Two feet carry a valve block inside an oil-filled, submersible steel body.

- Below: the body's floor, 4.76 mm mild steel. No hole may pass through it, as water is on the other side.
- Above: an aluminium block, 88.9 mm wide, with two M6 screws per foot, 35 mm either side of its middle. The screws reach 12 mm below the block.
- The block comes out upward for service; the feet stay.
- Load: block and valves weigh about 18 kg; allow for three times that in a knock.
- Surroundings: clean hydraulic oil.
- Number: 120 a year.

The floor must stay whole, so the foot is welded to it and the screws end inside the foot. I cut it from S235 plate, which welds well to the floor.

Thickness follows from the screws. They reach in 12 mm, so the thread is 13.5 mm deep and its drill goes to about 16 mm at the point. In 19.05 mm plate that leaves 3 mm of solid steel under the hole, and the floor is never touched.

The foot is 118.9 mm long, 15 mm more than the block at each end, so its end welds lie in the open. A width of 30 mm gives the block a steady seat and leaves 12 mm beside each thread.

The load, about 0.5 kN over four M6 screws, asks for nothing more.

The model, in CadQuery:

```python
"""Manifold foot."""

import math
import cadquery as cq

PLATE_19 = 19.05
PITCH = {4: 0.7, 5: 0.8, 6: 1, 8: 1.25, 10: 1.5, 12: 1.75, 16: 2}
TAP_DRILL = {5: 4.2, 6: 5, 8: 6.8, 10: 8.5, 12: 10.2, 16: 14}
MANIFOLD_W = 88.9
STATION_PITCH = 48
STATION_FIRST = 33
MANIFOLD_SCREWS = [(s * 35, STATION_FIRST + k * STATION_PITCH) for k in (0.5, 2.5) for s in (-1, 1)]
MANIFOLD_TAP = 13.5


def tap_drill_depth(m, depth):
    return depth + 1.6 * PITCH[m]


def tapped(m, depth):
    """A blind metric thread below z = 0, with its core hole."""
    r = TAP_DRILL[m] / 2
    drilled = tap_drill_depth(m, depth)
    tip = drilled + r * math.tan(math.radians(20))  # a drill with a 140 degree point
    return (
        cq.Workplane("XZ")
        .polyline([(0, 0), (m / 2, 0), (m / 2, -depth), (r, -depth), (r, -drilled), (0, -tip)])
        .close()
        .revolve(360, (0, 0, 0), (0, 1, 0))
    )


FOOT_HOLES = [(x, 0) for x, _ in MANIFOLD_SCREWS[:2]]

foot = (
    cq.Workplane("XY")
    .box(MANIFOLD_W + 30, 30, PLATE_19, centered=(True, True, False))
    .edges("|Z")
    .fillet(4)
)
for x, y in FOOT_HOLES:
    foot = foot.cut(tapped(6, MANIFOLD_TAP).translate((x, y, PLATE_19)))  # blind: the drill stops 3 mm over the body's floor

result = foot
```
